A toy quadcopter's wheel spins on a fixed 1.5 mm carbon rod and needs something at the rod's end to keep it on through daily knocks. Taking the wheel's middle plane as zero and outboard as positive, the rod ends at +1.0; the wheel has a 3.2 pocket with its thrust face at -1.7, and around it an 11.6 recess with its floor at +0.7 and its rim at +1.5. The wheel must keep 0.2 of end play here and rub with little friction, dry. Assembly is by hand press, without glue so close to the running faces, and the yearly need is 200,000.

Acetal slides well dry and springs back after a press fit, so one moulded piece can be both retainer and thrust face. Its 2.9 boss sits free in the 3.2 pocket and ends at -1.5, which gives the 0.2 of play.

The bore is 1.6 with four flats 1.4 apart. The flats crush onto the 1.5 rod, and the round parts between them leave room for the displaced material, so rod tolerance matters less than in a plain bore. A cone at the mouth starts the rod. The bore's floor is at +1.0, so the cap stops on the rod's end and the press needs no gauge.

An 11 mm disc fills the recess with 0.3 all round and sits 0.2 above its floor, so at the end of the play disc and boss touch together. Its face carries a raised bead and a button. How hard a knock pulls the cap off is still to be tested.

The part in CadQuery (millimetres):

```python
"""Hub cap. The hub's centre disc with its bead and button, pressed on the end of the rod; z as on the wheel."""

import cadquery as cq

TRACK = 107
ROD_LENGTH = 109
HUB_WALL = 0.8
CAP_D = 11
CAP_FACE = 1.7
CAP_CROWN = 0.25
CAP_BEAD_W = 1.1
CAP_BUTTON_D = 4
CAP_BOSS_D = 2.9
CAP_BOSS_END = -1.5
CAP_BORE = 1.6
CAP_GRIP = 1.4


def section(profile):
    """A sketch through corners (x, z) or (x, z, fillet)."""
    points = [corner[:2] for corner in profile]
    sketch = cq.Sketch().polygon(points + points[:1])
    for x, z, radius in (corner for corner in profile if len(corner) > 2):
        sketch = sketch.reset().vertices(cq.selectors.NearestToPointSelector((x, z, 0))).fillet(radius)
    return sketch.reset()


def turned(*profile):
    """A solid of revolution about z."""
    return cq.Workplane("XZ").placeSketch(section(profile)).revolve(360, (0, 0, 0), (0, 1, 0))


r, boss, bore, under, stop = CAP_D / 2, CAP_BOSS_D / 2, CAP_BORE / 2, CAP_FACE - HUB_WALL, (ROD_LENGTH - TRACK) / 2
top, bead, button = CAP_FACE + CAP_CROWN, r - CAP_BEAD_W, CAP_BUTTON_D / 2
cap = turned((0, CAP_BOSS_END), (boss - 0.03, CAP_BOSS_END), (boss, under, 0.1), (r, under), (r - 0.05, top, 0.3), (bead, top, 0.3), (bead - 0.4, CAP_FACE, 0.3),
             (button + 0.6, CAP_FACE, 0.5), (button, top, 0.5), (0, top))
# four flats in the bore crush onto the rod
end = cq.Workplane("XY", origin=(0, 0, CAP_BOSS_END))
grip = end.circle(bore).extrude(stop - CAP_BOSS_END).intersect(
    end.rect(CAP_GRIP, CAP_GRIP).extrude(stop - CAP_BOSS_END)
)
lead_in = cq.Solid.makeCone(bore + 0.1, bore - 0.2, 0.4, pnt=cq.Vector(0, 0, CAP_BOSS_END))

result = cap.cut(grip).cut(cq.Workplane(obj=lead_in))
```
